- Housing on a removable hatch at each end of a laser cutter's gantry. It gives room for the plugs of the drive motor behind the hatch.
- Datum: the hatch's outer face and its lower front corner. Sizes are along the hatch, then up.
- Hatch opening: 13 to 207 along, 85 to 285 up.
- Hatch screws, M4 with 7.6 heads: (17, 10), (228, 10) and (228, 277). A key must reach them.
- Power plug: at (102, 127), its end 14 out from the hatch. Its 7 mm cable bends on a radius of 42 and leads up and back. The encoder plug, at (102, 155), ends 2 out.
- Beam: 3 in front of the hatch's front edge. Cable trough: 312 up.
- The sheet being cut lies about level with the hatch's lower edge. Cut parts can tip up.
- Sparks and dust; its own mass at up to 5.1 g, if the gantry hits its stops.
- The two ends are mirror images. 600 a year.

The power cable sets the depth. From the plug's end it needs 42 for its bend and 3.5 for half its thickness, about 46. The pod stands 89 out from the hatch. At the plug's height, where the floor already slopes, 53 is left.

It is an open box of 2 mm DC01, laser-cut and bent: a front, a top, two cheeks and a sloping floor. It measures 218 along the hatch and 227 in height. Its edges land 12 outside the opening at the sides and top and 15 below, which leaves a land for the weld. The rear cheek stops 9 short of the upper screw's centre, so a key still gets in.

Top and floor are 214 wide behind their bends, so that they meet the cheeks. At 208, the width of the bends themselves, they would end 3 short of each cheek, and the four slits would let in sparks and dust. The four seams are welded from end to end. The bends need a notch 5 wide at each corner of the front; it is filled with weld, against a copper bar held inside.

The floor climbs from 70 at the hatch to 142 at the front. A level floor would hang 72 lower over the sheet at the pod's inner edge, where a tipped part could catch it.

Both cheeks are alike, so the same piece, turned round, fits the other end. It is tumbled to break its edges, welded to the hatch and powder-coated with it.

The model, in build123d:

```python
"""Motor pod, the right-hand one, where it sits in the machine: x from the machine's middle, y to the rear, z up from the floor.

The brief's datum is at x 786, y 2388, z 708; the pod stands out from the hatch toward -x.
"""

from build123d import *

def inset(span, by):
    return (span[0] + by, span[1] - by)


SHEET = 2  # covers; free cut edges on the outside are brushed or tumbled 0.2 to 0.5, and drawn square
GUARD_X = 788
POD_X, POD_Y, POD_Z = 697, (2389, 2607), (778, 850, 1005)
HATCH_X = GUARD_X - SHEET
UP = (0, 0, 1)
RIGHT = (1, 0, 0)
REAR = (0, 1, 0)


def profile(axis, at, points):
    plane = {"X": Plane.YZ.offset(at), "Y": Plane.XZ.offset(-at), "Z": Plane.XY.offset(at)}[axis]
    with BuildSketch(plane) as sketch:
        with BuildLine():
            Polyline(*[p[:2] for p in points], close=True)
        make_face()
        for u, v, radius in (p for p in points if len(p) == 3):
            fillet(sketch.vertices().sort_by_distance((u, v, 0))[0], radius)
    return sketch.sketch


def prism(axis, points, span, mode=Mode.ADD):
    extrude(profile(axis, min(span), points), amount=max(span) - min(span), dir={"X": RIGHT, "Y": REAR, "Z": UP}[axis], mode=mode)


def beside(path, by):
    """The path moved to its left."""
    normals = [Vector(a[1] - b[1], b[0] - a[0]).normalized() for a, b in zip(path, path[1:])]
    mitres = [(m + n) / (1 + m.dot(n)) for m, n in zip(normals[:1] + normals, normals + normals[-1:])]
    return [(p[0] + by * m.X, p[1] + by * m.Y) for p, m in zip(path, mitres)]


def folded(axis, path, span, t=SHEET):
    """Bent sheet that lies to the left of the path. Bends have an inner radius of t, unless the corner gives its outer one."""
    near, far = [p[:2] for p in path], beside(path, t)
    for k, (a, b, c) in enumerate(zip(path, path[1:], path[2:]), 1):
        outer = b[2] if len(b) == 3 else 2 * t
        turns_left = (b[0] - a[0]) * (c[1] - b[1]) > (b[1] - a[1]) * (c[0] - b[0])
        near[k] += (outer if turns_left else outer - t,)
        far[k] += (outer - t if turns_left else outer,)
    prism(axis, near + far[::-1], span)


with BuildPart() as pod:
    folded("Y", [(HATCH_X, POD_Z[2]), (POD_X, POD_Z[2]), (POD_X, POD_Z[1]), (HATCH_X - 1.5, POD_Z[0])], inset(POD_Y, SHEET))
    for y in POD_Y:  # only behind their bends do top and floor reach the cheeks; seams and corner notches are welded shut
        prism("Z", [(POD_X - 5, y - 5), (POD_X + 5, y - 5), (POD_X + 5, y + 5), (POD_X - 5, y + 5)], (POD_Z[0], POD_Z[2]), Mode.SUBTRACT)
    folded("Z", [(HATCH_X, POD_Y[1]), (POD_X, POD_Y[1]), (POD_X, POD_Y[0]), (HATCH_X, POD_Y[0])], inset(POD_Z[1:], 5))
    for y in (POD_Y[0], POD_Y[1] - SHEET):
        prism("Y", [(HATCH_X, POD_Z[2]), (POD_X + 5, POD_Z[2]), (POD_X + 5, POD_Z[1] - 4), (HATCH_X, POD_Z[0])], (y, y + SHEET))

result = pod.part
```
